Job: carry the turning yoke of a toy searchlight above the deck, and cover the pivot of a switch lever. Datum: the centre, on the deck's top; angles run anticlockwise from the end away from the lever.
- Above: an M2.5 shoulder screw, shoulder 3.6, thread 4.8 long; a 15 mm washer that turns with the yoke; and through it a 2.2 mm peg at 5.2 radius, reaching 1.1 below the washer.
- The peg must stop at 36 and 276 degrees, and take 24 N there.
- Below: the lever's pivot is 14 mm out at 180 degrees, with parts within 4.3 mm of it and up to 3.8 high. The lever, 4.4 wide and up to 4.0 high, leaves at 180 degrees and swings 7.7 each way.
- Deck holes of 3.4 mm lie 20.3 out on both sides. Radius under 25.5.
- Carries the lamp's return current, 0.1 A at 20 V, from the washer to the screws in the deck holes. The lever and its pivot parts are live, and must not touch it.
- Light; 10,000 a year.

The stops, the thread and the cover can all be one zinc die casting, parted at its foot. It is 48.8 mm across and 5.5 high. Solid it would weigh 69 g, so it is hollowed from below to a 1.2 mm wall and a 1 mm top, with six ribs. That leaves 4.5 mm of height inside for the lever. A side opening 14.5 wide lets the lever out.

The peg runs in a curved groove 2.6 wide and 1.4 deep, whose ends are the stops. The top is 2.4 mm thick there, so 1 mm remains under the groove.

A central boss goes right down to the deck and is tapped M2.5 for the pan screw. A 0.7 mm relief at its mouth takes the thread's run-out, so that the shoulder seats flat on the top. Two more bosses take M3 screws through the deck. The top stays bare of paint under the washer and under the heads of the M3 screws, to pass the current.

The model, in CadQuery:

```python
"""Plinth. A hollow disc, thicker under the groove; the switch lever comes out of its side."""

from math import cos, degrees, radians, sin
import cadquery as cq

M25_HOLE, M3_HOLE = 2.7, 3.4
PLINTH_D, PLINTH_H, WALL, OPENING_W, PLINTH_SCREW_Y = 48.8, 5.5, 1.2, 14.5, 20.3
PLINTH_TOP, PLINTH_RIBS, RIB_FOOT, BOSS_R, RELIEF = 1, 6, 0.8, 3.1, 0.7  # RELIEF takes the run-out of the pan screw's thread
THRUST_D = 15
STOP_R = 5.2
STOP_D = 2.2
GROOVE_W = 2.6
GROOVE_H = 1.4
PAN_RANGE = (-30, 210)
PAN = -24


def polar(r, angle):
    return r * cos(radians(angle)), r * sin(radians(angle))


def plinth_outside():
    """The ends of the groove in its top stop the yoke's peg."""
    play = degrees((GROOVE_W - STOP_D) / 2 / STOP_R)
    start = 90 + PAN + PAN_RANGE[0] + play
    end = 90 + PAN + PAN_RANGE[1] - play
    middle = (start + end) / 2
    inner, outer = STOP_R - GROOVE_W / 2, STOP_R + GROOVE_W / 2

    # the outermost points of the groove's round ends
    (sx, sy), (dx, dy) = polar(STOP_R, start), polar(GROOVE_W / 2, start - 90)
    start_tip = (sx + dx, sy + dy)
    (ex, ey), (dx, dy) = polar(STOP_R, end), polar(GROOVE_W / 2, end + 90)
    end_tip = (ex + dx, ey + dy)

    groove = (
        cq.Workplane("XY", origin=(0, 0, PLINTH_H))
        .moveTo(*polar(outer, start))
        .threePointArc(polar(outer, middle), polar(outer, end))
        .threePointArc(end_tip, polar(inner, end))
        .threePointArc(polar(inner, middle), polar(inner, start))
        .threePointArc(start_tip, polar(outer, start))
        .close()
        .extrude(-GROOVE_H, taper=5)
    )
    relief = cq.Solid.makeCone(
        M25_HOLE / 2 - 0.05, M25_HOLE / 2, RELIEF, pnt=cq.Vector(0, 0, PLINTH_H - RELIEF)
    )
    return (
        cq.Workplane("XZ")
        .polyline([(0, 0), (PLINTH_D / 2, 0), (PLINTH_D / 2 - 0.25, PLINTH_H), (0, PLINTH_H)])
        .close()
        .revolve(360, (0, 0, 0), (0, 1, 0))
        .faces(">Z")
        .edges()
        .fillet(0.6)
        .cut(groove)
        .cut(relief)
    )


def plinth_pockets(hub, deep):
    plan = cq.Sketch().circle(PLINTH_D / 2 - WALL).circle(hub, mode="s")
    # each bar across the disc makes two opposite ribs
    for i in range(PLINTH_RIBS // 2):
        plan = plan.rect(PLINTH_D, RIB_FOOT, 90 + i * 360 / PLINTH_RIBS, mode="s")
    boss_y = PLINTH_SCREW_Y + BOSS_R / 2
    plan = (
        plan.push([(0, -boss_y), (0, boss_y)])
        .slot(BOSS_R, 2 * BOSS_R, 90, mode="s")
        .reset()
        .clean()
    )
    # only the sharp corners: the bosses run smoothly into their sides at PLINTH_SCREW_Y
    plan = (
        plan.vertices()
        .filter(lambda v: abs(v.Center().y) > 0.1 and abs(abs(v.Center().y) - PLINTH_SCREW_Y) > 0.1)
        .fillet(0.8)
        .reset()
    )
    return (
        cq.Workplane("XY")
        .placeSketch(plan)
        .extrude(deep, taper=3)
        .faces(">Z")
        .edges()
        .fillet(0.4)
    )


tapped = True

inside, ceiling = PLINTH_D / 2 - WALL, PLINTH_H - PLINTH_TOP
screw_hole = cq.Solid.makeCone(M3_HOLE / 2 + 0.15, M3_HOLE / 2, PLINTH_H)
screw_holes = (
    cq.Workplane("XY")
    .pushPoints([(0, -PLINTH_SCREW_Y), (0, PLINTH_SCREW_Y)])
    .eachpoint(lambda loc: screw_hole.moved(loc))
)
opening = (
    cq.Workplane("XY")
    .center(-inside, 0)
    .rect(6, OPENING_W)
    .extrude(ceiling, taper=3)
)

plinth = (
    plinth_outside()
    .cut(plinth_pockets(THRUST_D / 2, ceiling))
    .cut(plinth_pockets(BOSS_R, ceiling - GROOVE_H))
    .cut(screw_holes)
    .cut(opening)
)
if tapped:
    plinth = plinth.cut(cq.Workplane("XY").circle(2.5 / 2).extrude(PLINTH_H))

result = plinth
```
